Every control of a benchtop drying oven sits on this panel, which closes its hood's front and feels little but fingers; 400 a year. In mm, it stands on a deck with fixing points 26 behind its face at x −195, −105, 50 and 195, and meets the hood's sides, 423 apart, at heights 25 and 131, and its roof, 155.5 up, at x ±83, all 10 behind its face. It holds Ø12 lamps at height 98, x −133, −61.5 and 10; Ø16 valve necks at height 117, x 93.5 and 159.5; and at height 46 a 16 fuse holder at x −172.5 and Ø12 switches at −133 and 10, all three with a flat 0.8 deep below, a 51 gauge with a 58 bezel at 126.5, and at −61.5 a thermostat with a 6 spindle, M4 screws 14 above and below, and a 43 knob that turns 270° and needs a scale.

Finger loads are the main ones here, so 1.5 mm DC01 steel will do, laser-cut, folded to a pan and enamelled. One laser program cuts every opening and engraves the scale, which keeps the controls in line with each other.

The holes for lamps, switches and fuse holder are 0.3 mm larger than the barrels. Those for the switches and the fuse holder keep a flat, so that the units can't turn when a nut or cap is tightened. The gauge's hole is 51.6 mm, and the bezel covers its edge by 3.2 mm all round.

The scale has 11 marks over 270°, each 9 mm long. They begin at a radius of 23 mm, 1.5 mm outside the knob, so none is hidden. At 0.3 mm deep they still show under 0.04 mm of enamel.

Top and side flanges are 18 mm deep and take the hood's tapping screws. The lower one is 34 mm deep, because the deck's fixing points lie 26 mm back.

CAD program (CadQuery, mm):

```python
"""Control panel. Its face is z = 0, with y up; the origin is at mid-width and mid-height, 77.75 above the deck.

Constants that end in _Z are heights above the bench, where the deck is at 427.
"""

import math

import cadquery as cq

WIDTH = 426
HEIGHT = 584
DECK_Z = 427
SHEET = 1.5  # bent at a radius of one thickness
FLANGE = 18
INNER_W = WIDTH - 2 * SHEET
ROOF_Z = HEIGHT - SHEET
SEAM = 10  # screw line from a folded panel's face
PILOT, CLEAR = 2.7, 4  # holes for the 3.5 tapping screws
M4_CLOSE = 4.3
HOOD_X, HOOD_Z = (-83, 83), (452, 558)
PANEL_Y, PANEL_FOOT = 21, 34
PANEL_Z = (DECK_Z + ROOF_Z) / 2
PANEL_SCREWS = [(x, PANEL_Y + 26) for x in (-195, -105, 50, 195)]
ROW_Z, LAMP_Z, VALVE_Z = 473, 525, 544
FUSE_X, SWITCH_X, DIAL_X, RESET_X, GAUGE_X = -172.5, -133, -61.5, 10, 126.5
LAMP_X = (SWITCH_X, DIAL_X, RESET_X)
VALVE_OFF = 33
VALVE_X = (GAUGE_X - VALVE_OFF, GAUGE_X + VALVE_OFF)  # vacuum, vent
BARREL_D, FUSE_BARREL, BARREL_PLAY, BARREL_FLAT = 12, 16, 0.3, 0.8  # a flat keeps switches and fuse holder from turning
VALVE_HOLE = 16.5
DIAL_TURN, DIAL_TICKS, DIAL_SCREWS = 270, 11, 28
TICK_L, TICK_W, TICK_DEPTH, TICK_R = 9, 0.6, 0.3, 27.5
SPINDLE_HOLE = 10
GAUGE_D = 51


def fold(edge, out, length, height, t=SHEET):
    """A flange and its bend, down along z. edge: the middle of the outer corner; out: the way it faces."""
    side = cq.Plane(origin=edge, xDir=out, normal=cq.Vector(*out).cross(cq.Vector(0, 0, -1)))
    k = math.sqrt(0.5)
    return (
        cq.Workplane(side)
        .moveTo(-2 * t, 0)
        .threePointArc((-2 * t + 2 * t * k, 2 * t - 2 * t * k), (0, 2 * t))
        .lineTo(0, height)
        .lineTo(-t, height)
        .lineTo(-t, 2 * t)
        .threePointArc((-2 * t + t * k, 2 * t - t * k), (-2 * t, t))
        .close()
        .extrude(length / 2, both=True)
    )


def pan(h, top_x, side_y, foot=FLANGE):
    """A panel between the cabinet's sides: its face on z = 0, four flanges down, pilot holes in the top and side ones."""
    flat_w, flat_h = INNER_W - 4 * SHEET, h - 4 * SHEET
    body = cq.Workplane("XY").rect(flat_w, flat_h).extrude(-SHEET)
    for s in (-1, 1):
        body = body.union(fold((s * INNER_W / 2, 0, 0), (s, 0, 0), flat_h, FLANGE))
        body = body.union(fold((0, s * h / 2, 0), (0, s, 0), flat_w, FLANGE if s > 0 else foot))
    side_holes = (
        cq.Workplane("YZ")
        .pushPoints([(y, -SEAM) for y in side_y])
        .circle(PILOT / 2)
        .extrude(INNER_W / 2, both=True)
    )
    top_holes = (
        cq.Workplane("XZ", origin=(0, h / 2, 0))
        .pushPoints([(x, -SEAM) for x in top_x])
        .circle(PILOT / 2)
        .extrude(SHEET)
    )
    return body.cut(side_holes).cut(top_holes)


row, lamps, valves = ROW_Z - PANEL_Z, LAMP_Z - PANEL_Z, VALVE_Z - PANEL_Z
panel = pan(ROOF_Z - DECK_Z, HOOD_X, [z - PANEL_Z for z in HOOD_Z], foot=PANEL_FOOT)
panel = panel.cut(
    cq.Workplane("XZ", origin=(0, DECK_Z - PANEL_Z, 0))
    .pushPoints([(x, PANEL_Y - y) for x, y in PANEL_SCREWS])
    .circle(CLEAR / 2)
    .extrude(-SHEET)
)
panel = panel.pushPoints([(x, lamps) for x in LAMP_X]).circle((BARREL_D + BARREL_PLAY) / 2).cutBlind(-SHEET)
for x, d in ((SWITCH_X, BARREL_D + BARREL_PLAY), (RESET_X, BARREL_D + BARREL_PLAY), (FUSE_X, FUSE_BARREL + BARREL_PLAY)):
    flat = d / 2 - BARREL_FLAT
    half = math.sqrt((d / 2) ** 2 - flat**2)
    panel = (
        panel.moveTo(x - half, row - flat)
        .threePointArc((x, row + d / 2), (x + half, row - flat))
        .close()
        .cutBlind(-SHEET)
    )
panel = (
    panel.pushPoints([(x, valves) for x in VALVE_X])
    .circle(VALVE_HOLE / 2)
    .cutBlind(-SHEET)
    .pushPoints([(GAUGE_X, row)])
    .circle((GAUGE_D + 0.6) / 2)
    .cutBlind(-SHEET)
    .pushPoints([(DIAL_X, row)])
    .circle(SPINDLE_HOLE / 2)
    .cutBlind(-SHEET)
    .pushPoints([(DIAL_X, row + s * DIAL_SCREWS / 2) for s in (-1, 1)])
    .circle(M4_CLOSE / 2)
    .cutBlind(-SHEET)
)
dial_scale = (
    cq.Workplane("XY", origin=(DIAL_X, row, 0))
    .polarArray(TICK_R, 90 - DIAL_TURN / 2, DIAL_TURN, DIAL_TICKS)
    .rect(TICK_L, TICK_W)
    .extrude(-TICK_DEPTH)
)

result = panel.cut(dial_scale)
```
